Two conductors bring a solenoid's current out of a gas-filled capsule. Heights are from the top of the plastic tower in which each is moulded; the tower has 6 mm of depth.

- Around 2.5 mm up, the winding's 0.6 mm end is wrapped round it and soldered.
- It then passes a 1.1 mm hole in a chamber roof, whose upper end is at 8.1 mm. The roof is lowered over both conductors at once.
- Above the roof, resin is poured up to 24 mm. At least 6 mm of bare conductor must be sealed in it, to hold nitrogen at 0.15 MPa.
- Above that, a stranded lead is lap-soldered over 3 mm.
- Current: 3.7 A for 100 ms, then 1 A.
- 400,000 a year, two per contactor.

A solid conductor is the point here, as gas would creep along the strands of a wire. I cut it from straightened brass wire and tin it, so that both joints take solder at once.

At 1 mm across it passes the 1.1 mm hole with 0.05 mm a side and carries 1 A at 1.3 A/mm². The length adds up from the tower: 4 mm moulded in, 8.1 mm to the top of the roof's hole, 7 mm for the resin to seal on and 3 mm for the lap, so 22.1 mm.

Both ends have a 0.2 mm chamfer. It helps the pin find its hole when the roof comes down, and makes the pin the same either way up, so nobody has to sort it. There is no head or bend, because the roof must slide down over it.

The model, in CadQuery:

```python
"""Coil pin. Its lower end is at z = 0, 4 mm below the tower's top; the heights named _Z are from the contactor's underside."""

import cadquery as cq

FIT = 0.1
HOUSING_FLOOR = 1.8
CUP_T = 1.5
BOBBIN_H = 17.5
TOWER_H = 6
PIN_D = 1
PIN_SEAT = 4
PIN_CHAMFER = 0.2
SPLICE_Z = 45
SLEEVE_Z = HOUSING_FLOOR + CUP_T
BOBBIN_Z = SLEEVE_Z + FIT  # the bobbin, which carries winding and tower, stands 0.1 mm clear of the floor under it
PLATE_Z = BOBBIN_Z + BOBBIN_H
PIN_Z = PLATE_Z + TOWER_H - PIN_SEAT
PIN_L = SPLICE_Z - PIN_Z

result = (
    cq.Workplane("XY")
    .circle(PIN_D / 2)
    .extrude(PIN_L)
    .edges("%CIRCLE")
    .chamfer(PIN_CHAMFER)
)
```
